Splashes of buffer must not enter a control panel through the windows of its printed keypad, and the display and lamps behind them must stay readable. This piece closes those windows from below, held by the keypad's own adhesive. With the centre of the 24 x 14 mm display window as datum, three 3 mm lamp windows lie at (-11.4, -40), (-0.4, -31.3) and (10.6, -22.5) mm. Two keys, 13 x 11 mm and embossed 0.5 mm upward, sit between them at (-6.9, -13.5) and (6.9, -13.5); their 3.5 mm buttons come up through this layer, and the keypad must follow them down by 0.25 mm. Another key's opening starts at y = -44.7. Annual need: 3,000.

One clear sheet can close all four windows, so this is a single die-cut piece of 0.3 mm PET, 32 x 53 mm with 1 mm corner radii. It reaches 10 mm above the datum and 43 mm below, which stops short of the next key's opening.

The display window keeps at least 3 mm of bonded margin towards the film's edges, but only 1 mm towards the two keys: their embossing lifts the keypad off the film from y = -8, and the window ends at y = -7. That strip is the narrowest seal. The lowest lamp window has 1.5 mm.

Two openings of 9 x 7 mm lie under the keys. They pass the buttons and give the keypad room to flex. Each is 2 mm smaller all round than its key, so the key's edge still rests on the film. The piece is flat and has no small detail, which suits a simple cutting die.

The part in build123d (millimetres):

```python
"""Window film; the centre of the display window, the brief's datum, lies at (44.4, 39.5) here."""

from build123d import *

FILM = 0.3
KEYS = {"time down": (37.5, 26, 13, 11), "time up": (51.25, 26, 13, 11), "voltage": (49, -11, 15.5, 15.5), "start": (18.5, -23, 15.5, 15.5)}
PANE_AT, PANE, KEY_LAND = (45, 23), (32, 53), 2  # clear film that shuts the windows from below


def key_holes():
    """Room for each key's film to follow its switch down."""
    with BuildSketch() as holes:
        for x, y, w, h in KEYS.values():
            with Locations((x, y)):
                RectangleRounded(w - 2 * KEY_LAND, h - 2 * KEY_LAND, 1.5)
    return holes.sketch


with BuildPart() as film:
    with BuildSketch():
        with Locations(PANE_AT):
            RectangleRounded(*PANE, 1)
        add(key_holes(), mode=Mode.SUBTRACT)
    extrude(amount=FILM)

result = film.part
```
